The wrist of an assistive arm rolls through one pair of small gears. This is the driving gear, between a gearmotor and a 40-tooth wheel. Distances run along its axis from the rear bearing wall.
- Wheel: 40 teeth, module 0.5, centres 14.5 mm apart, teeth from 0.3 to 6.5 mm.
- Room between the bearing walls: 0 to 7 mm.
- Rear bush: 6 mm bore, −4 to 0 mm. Front bush: 4 mm bore, 7 to 11 mm.
- Motor shaft: 4 mm with a flat 0.5 mm deep, entering from behind and ending at 3 mm. It may carry torque only, no side load.
- The wheel slips at 1.9 N m; speed is about 17 rpm, both ways.
- Ten a year, greased for life.

A 14.5 mm centre distance at module 0.5 leaves 18 teeth, on a blank 10 mm across. When the wheel slips, the tooth force is 1.9 / 0.010 = 190 N. Over 6.2 mm of face that bends the tooth root with about 200 MPa, at every reversal. So I use 16MnCr5 and case-harden the teeth.

The motor's shaft mustn't feel that force, so the pinion has its own journals, 5.99 mm behind and 3.99 in front, ground after hardening. The shaft ends in a D-shaped bore 7.2 mm deep with 0.08 mm of play, and only turns it. The rear journal has to be the large one because the bore passes through it, and its wall is still 0.95 mm. Under the teeth there are 1.8 mm.

The toothed part is 6.7 mm long and has 0.15 mm of play at each wall. It is turned with its journals and then hobbed.

The part in FreeCAD (millimetres):

```python
"""Roll pinion. Runs between its own two bushes; the motor's shaft only turns it. The rear bearing wall lies at z = -12, and z points to the front"""

import FreeCAD as App
import Part
from FreeCAD import Vector
import math

BUSH = (6, 8, 4)
ROLL_PINION_TEETH = 18
ROLL_MODULE = 0.5
ROLL_MOTOR_X = -19
TIP_BUSH = (4, 6, 4)
GEAR_ROOM = (-12, -5)
SMALL_SHAFT_L = 10
UP = Vector(0, 0, 1)


def polar(r, angle, z=0):
    return Vector(r * math.cos(math.radians(angle)), r * math.sin(math.radians(angle)), z)


def with_flat(d, play, z0, z1):
    """The bore for a motor's shaft, whose flat is 0.5 deep."""
    bore = Part.makeCylinder((d + play) / 2, z1 - z0, Vector(0, 0, z0))
    return bore.common(Part.makeBox(d + d / 2 - 0.5 + play / 2, 2 * d, z1 - z0, Vector(-d, -d, z0)))


def turned(profile):
    """Revolves a half section (diameter, z) about z."""
    points = [Vector(d / 2, 0, z) for d, z in profile]
    return Part.Face(Part.makePolygon(points + points[:1])).revolve(Vector(0, 0, 0), UP, 360)


def tooth_gap(module, teeth, angle, backlash, z, beyond=1.1):
    """The gap between two involute teeth, about the x axis."""
    r, over, root = module * teeth / 2, module * (teeth / 2 + beyond), module * (teeth / 2 - 1.25)
    base = r * math.cos(math.radians(angle))

    def involute(radius):
        return math.tan(math.acos(base / radius)) - math.acos(base / radius)

    def half(radius):
        return math.degrees((math.pi * module / 2 + backlash) / (2 * r) - involute(r) + involute(max(radius, base)))

    rise, fall = ([polar(radius, side * half(radius), z) for radius in (max(root, base), r, over)] for side in (-1, 1))
    floor = [fall[0], polar(root, half(root), z), polar(root, -half(root), z), rise[0]]
    edges = [Part.Arc(*rise).toShape(), Part.Arc(rise[2], Vector(over, 0, z), fall[2]).toShape(), Part.Arc(*fall[::-1]).toShape()]
    edges += [Part.LineSegment(a, b).toShape() for a, b in zip(floor, floor[1:]) if a.distanceToPoint(b) > 1e-6]
    return Part.Face(Part.Wire(edges))


def hobbed(blank, module, teeth, z0, z1, angle=20, backlash=0.08):
    """Cuts the tooth gaps into a turned blank; a tooth points along x."""
    z0, z1 = z0 - 0.2, z1 + 0.2
    gap = tooth_gap(module, teeth, angle, backlash, z0).extrude(Vector(0, 0, z1 - z0))
    return blank.cut([gap.rotated(Vector(0, 0, 0), UP, 360 * (k + 0.5) / teeth) for k in range(teeth)])


def stepped(bore, *steps, lead=0.3):
    """The half section of a shaft or bush: steps are (diameter, from z, to z); both ends are chamfered."""
    points = [p for d, z0, z1 in steps for p in ((d, z0), (d, z1))]
    (d0, z0), (d1, z1) = points[0], points[-1]
    return [(bore, z0), (d0 - 2 * lead, z0), (d0, z0 + lead), *points[1:-1], (d1, z1 - lead), (d1 - 2 * lead, z1), (bore, z1)]


PINION_TOOTH_ENDS, PINION_BORE_END = (GEAR_ROOM[0] + 0.15, GEAR_ROOM[1] - 0.15), ROLL_MOTOR_X + SMALL_SHAFT_L + 0.2
PINION_JOURNALS = [(BUSH[0] - 0.01, GEAR_ROOM[0] - BUSH[2], PINION_TOOTH_ENDS[0]), (TIP_BUSH[0] - 0.01, PINION_TOOTH_ENDS[1], GEAR_ROOM[1] + TIP_BUSH[2])]
ROLL_PINION = stepped(0, PINION_JOURNALS[0], (ROLL_MODULE * (ROLL_PINION_TEETH + 2), *PINION_TOOTH_ENDS), PINION_JOURNALS[1], lead=0.2)

# Half a tooth pitch puts the seam of the blank in a gap, not on a tooth
pinion = turned(ROLL_PINION).rotated(Vector(0, 0, 0), UP, 180 / ROLL_PINION_TEETH)
pinion = hobbed(pinion, ROLL_MODULE, ROLL_PINION_TEETH, *PINION_TOOTH_ENDS, backlash=0.05)
pinion = pinion.cut(with_flat(4, 0.08, ROLL_PINION[0][1], PINION_BORE_END))

result = pinion
Part.show(result)
```
